Current for a drone's lift motors arrives on one heavy lead and leaves on two. Please design the conductor that joins them; each drone has one for plus and one for minus, so 200 a year.

Take the main terminal as the datum. The feeds are 14 mm to each side of it, on the same line. All three connections use M5 x 8 screws from above. They hold ring lugs 11 mm across and 1.5 mm thick, or fuse blades 12 mm wide and 1 mm thick. The main lead runs off toward -y and the feeds toward +y.

The conductor lies on a nylon block, which has free depth under the terminals for the screws' tips. The other conductor's centre is 47 mm away sideways, and at least 4 mm must stay between them. Expect up to 150 A in hover and 275 A for a few seconds. The bay is dry, but it shakes.

Half of the 275 A goes each way, so the narrowest section between terminals sees about 138 A. I choose copper 5 mm thick and 21 mm wide. Across the main terminal's hole, 16 x 5 = 80 mm² remains, or 1.7 A/mm², which is cool for a few seconds' peak.

The thickness also serves the threads. Tapped M5, 5 mm gives about six turns, so no loose nuts are needed under a live bar. The screws' tips come out below into the block's free depth.

At 42 mm long the bar leaves 5 mm to its neighbour. Two 3.2 mm holes for fixing screws sit at 14 mm to each side and 10 mm toward -y. There they clear the feeds' lugs and lie well beside the main lead.

The outline is laser-cut, the three terminal holes are drilled and tapped, and the bar is tinned to keep its contact faces from tarnishing.

CAD program (build123d, mm):

```python
"""Bus bar."""

from build123d import *

BUS_PITCH = 14
BUS_BAR = (42, 21, 5)
BUS_FIXING = -10


def cut(*solids):
    for solid in solids:
        add(solid, mode=Mode.SUBTRACT)


def rounded(wide, long, radius, x=0.0, y=0.0):
    with BuildSketch() as sketch:
        with Locations((x, y)):
            RectangleRounded(wide, long, radius)
    return sketch.face()


def disc(d, x=0.0, y=0.0):
    return Face(Wire.make_circle(d / 2, Plane((x, y, 0))))


def flat_piece(blank, thick, *cutouts):
    with BuildPart() as piece:
        with BuildSketch():
            add(blank)
            cut(*cutouts)
        extrude(amount=thick, dir=(0, 0, 1))
    return piece.part


BAR_MIDDLE = -3.5
BUS_TERMINALS = (-BUS_PITCH, 0, BUS_PITCH)  # a feed, the main lead, a feed

result = flat_piece(rounded(*BUS_BAR[:2], 2, 0, BAR_MIDDLE), BUS_BAR[2], *[disc(5, x) for x in BUS_TERMINALS], *[disc(3.2, x, BUS_FIXING) for x in BUS_TERMINALS[::2]])
```
